Six cables leave a small instrument through a hole in its aluminium wall. They need protection from the hole's edge.

- Wall: 3 mm thick, with a round hole 7.5 mm across.
- Cables: 1.8 mm each, in a bundle 5.4 mm across, threaded through from outside after the part is fitted.
- Fitting: from inside, before anything else is there. The part must stay in place by itself and must not come out when the cables are pulled outward.
- Room inside: a cable clamp leaves about 1.1 mm behind the wall round the hole.
- The clamp takes the cables' pull, so this part carries none of it.
- Clean air, −20 to 80 °C, wiped with alcohol.
- 200 a year.

Soft, smooth plastic protects cable jackets, and at 200 a year a round part is best turned from bar. Acetal cuts cleanly and is springy enough for a press fit.

The body is 7.56 mm across, 0.06 mm over the hole, so it holds without glue. A flange 9 mm across and 1 mm thick stops it at the wall's inner face, and an outward pull only seats it harder. The flange just fits in front of the clamp, which then keeps it from backing out.

The bore is 6 mm, leaving 0.6 mm for threading the 5.4 mm bundle. The nose stands 3 mm out of the wall, which keeps the cables off the metal edge where they bend away. Its outer edge is rounded to 0.5 mm, and tumbling breaks the sharp edges of the bore.

CAD program (OpenSCAD, mm):

```openscad
// Cable bushing.

$fn = 96;

WALL = 3;
BUSH_D = 7.5;
BUSH_BORE = 6;
BUSH_NOSE = 3;
BUSH_R = 0.5;
// the flange is caught between wall and clamp
FLANGE_D = 9;
FLANGE_T = 1;
BUSH_PRESS = 0.06;

module bushing() {
    r = (BUSH_D + BUSH_PRESS) / 2;
    h = WALL + BUSH_NOSE;

    rotate_extrude()
        polygon(concat(
            [
                [BUSH_BORE / 2, -FLANGE_T],
                [FLANGE_D / 2, -FLANGE_T],
                [FLANGE_D / 2, 0],
                [r, 0]
            ],
            // rounded nose
            [for (i = [0 : 24])
                let (a = i * 90 / 24)
                [r - BUSH_R + BUSH_R * cos(a), h - BUSH_R + BUSH_R * sin(a)]],
            [[BUSH_BORE / 2, h]]
        ));
}

bushing();
```
